Design the hoop that stands behind the driver of a small tracked carrier and folds back 70° for low headings. It stands on two posts with centres 1,040 mm apart. Each post ends in two plates with 60 mm clear between them, crossed by an M16 pivot bolt and, 80 mm below it, a 16 mm lock pin. A 16 mm stop rod lies with its centre 48 mm ahead of the pivot line, measured square to the hoop, both upright and folded. The cross bar must be at least 700 mm above the pivots and take a 10 kN push fore and aft. A 6 mm lamp lead leaves it at mid-span, underneath. It works outdoors in the wet; 25 a year.

One rectangular tube, bent twice, needs no corner welds. The section is 80 × 50 × 5 mm in S355, with the 80 fore and aft: its front face then lies 40 mm ahead of the pivots and meets the 16 mm stop rod. The 50 mm side enters the 60 mm gap with 5 mm to spare each side.

The cross bar's centre line is 810 mm above the pivots. Half of 10 kN on that lever gives 4.05 kN·m per leg; over 22 cm³ that is about 184 MPa, roughly half of yield. The bends have a 220 mm radius.

Holes of 22.25 mm at pivot and lock pin leave room for welded sleeves, so the pins do not bear on thin tube wall. They are drilled after bending, to line up from leg to leg. A 16 mm hole under the cross bar takes the lamp lead in a grommet.

CAD program (build123d, mm):

```python
"""Roll bar, upright. z = 0 is the lower ends of its legs, 110 below the pivots; x points forward."""

import math
from build123d import *

LEAD_HOLE = 16
POST = (-1935, 520)
BAR_TUBE = (80, 50, 5)
BAR_H = 920
BAR_R = 220
BAR_BOLTS = (30, 110)
BAR_SLEEVE = (22, 2.5)


def hollow(w, h, wall):
    """The section of a cold-formed rectangular tube, in the open sketch."""
    RectangleRounded(w, h, 2 * wall)
    RectangleRounded(w - 2 * wall, h - 2 * wall, wall, mode=Mode.SUBTRACT)


def rod(d, a, b, mode=Mode.ADD):
    """A cylinder from a to b, in the open part."""
    add(Solid.make_cylinder(d / 2, math.dist(a, b), Plane(a, z_dir=Vector(b) - Vector(a))), mode=mode)


def bore(d, mouth, way, depth):
    rod(d, mouth, tuple(Vector(mouth) + Vector(way).normalized() * depth), Mode.SUBTRACT)


y = POST[1]
with BuildPart() as bar:
    with BuildLine(Plane.YZ):
        FilletPolyline((-y, 0), (-y, BAR_H), (y, BAR_H), (y, 0), radius=BAR_R)
    with BuildSketch():
        with Locations((0, -y)):
            hollow(*BAR_TUBE)
    sweep()
    for z in BAR_BOLTS:
        bore(BAR_SLEEVE[0] + 0.25, (0, -y - 30, z), (0, 1, 0), 2 * y + 60)
    bore(LEAD_HOLE, (0, 0, BAR_H - BAR_TUBE[1] / 2), (0, 0, 1), BAR_TUBE[2])  # the lamp's lead

result = bar.part
```
